One hand steadies a food mill by this part while the other cranks, and it also rests on the pot's rim and lifts the full mill, 2.3 kg, with the grip centred about 200 mm from the bowl's axis. It is welded to the bowl's upright band, 95.7 mm in outside radius and straight from 61 to 82 mm above the table; a rim flange juts out to 100 mm radius at 83 mm. Whatever lies on the band below the pot's rim must stay within 105 mm of the axis. The pot's rim passes underneath at 105 to 118 mm radius, about 79 mm above the table. The reach is limited to 280 mm from the axis. Expect hot steam and dishwashers, and 100,000 mills a year.

A long U of wire gives grip, rest and weld legs in one piece, with nothing to trap food. Lifting decides the wire. 23 N at 200 mm, shared by two wires of 6 mm, gives 23 × 200 / 2 / 21.2 = 108 MPa, far below the 500 MPa yield of cold-drawn 304. Wire of 4 mm would also hold, but it would flex five times as much.

The legs stand 26 mm apart between centres, so the grip is 32 mm wide and ends in a half circle at 243 mm from the axis. Both ends bend down and lie against the band, reaching 101.7 mm radius, inside the pot's 105. They touch the band for about 14 mm of height, but only along a line, so the welds on the thin wall need testing. The underside runs level at 79 mm for the pot's rim. A wire former makes the bends at 7 mm centre radius.

The model, in OpenSCAD:

```openscad
// Handle.

$fn = 96;

BOWL_T = 0.7;
BAND_R = 95 + BOWL_T;
HANDLE_WIRE = 6;
HANDLE_W = 26;
HANDLE_L = 129;
HANDLE_Z = 82;
HANDLE_END_Z = 58;
HANDLE_BEND = 7;

eps = 0.01;

// Where the legs of a wire loop stand, so that they touch the band.
function leg_x(width, wire) = sqrt(pow(BAND_R + wire / 2, 2) - pow(width / 2, 2));

x = leg_x(HANDLE_W, HANDLE_WIRE);
d = HANDLE_WIRE;

// Wire bent about the z axis, from the x axis on.
module bend(r, angle) {
    rotate_extrude(angle = angle)
        translate([r, 0])
            circle(d = d);
}

// One side: foot, bend, tip.
module side(y) {
    r = HANDLE_BEND;

    translate([x, y, HANDLE_END_Z])
        cylinder(d = d, h = HANDLE_Z - r - HANDLE_END_Z + eps);

    translate([x + r, y, HANDLE_Z - r])
        rotate([90, 0, 0])
            rotate(90)
                bend(r, 90);

    translate([x + r - eps, y, HANDLE_Z])
        rotate([0, 90, 0])
            cylinder(d = d, h = HANDLE_L - r + 2 * eps);
}

module handle() {
    union() {
        for (y = [-HANDLE_W / 2, HANDLE_W / 2])
            side(y);

        translate([x + HANDLE_L, 0, HANDLE_Z])
            rotate(-90)
                bend(HANDLE_W / 2, 180);
    }
}

handle();
```
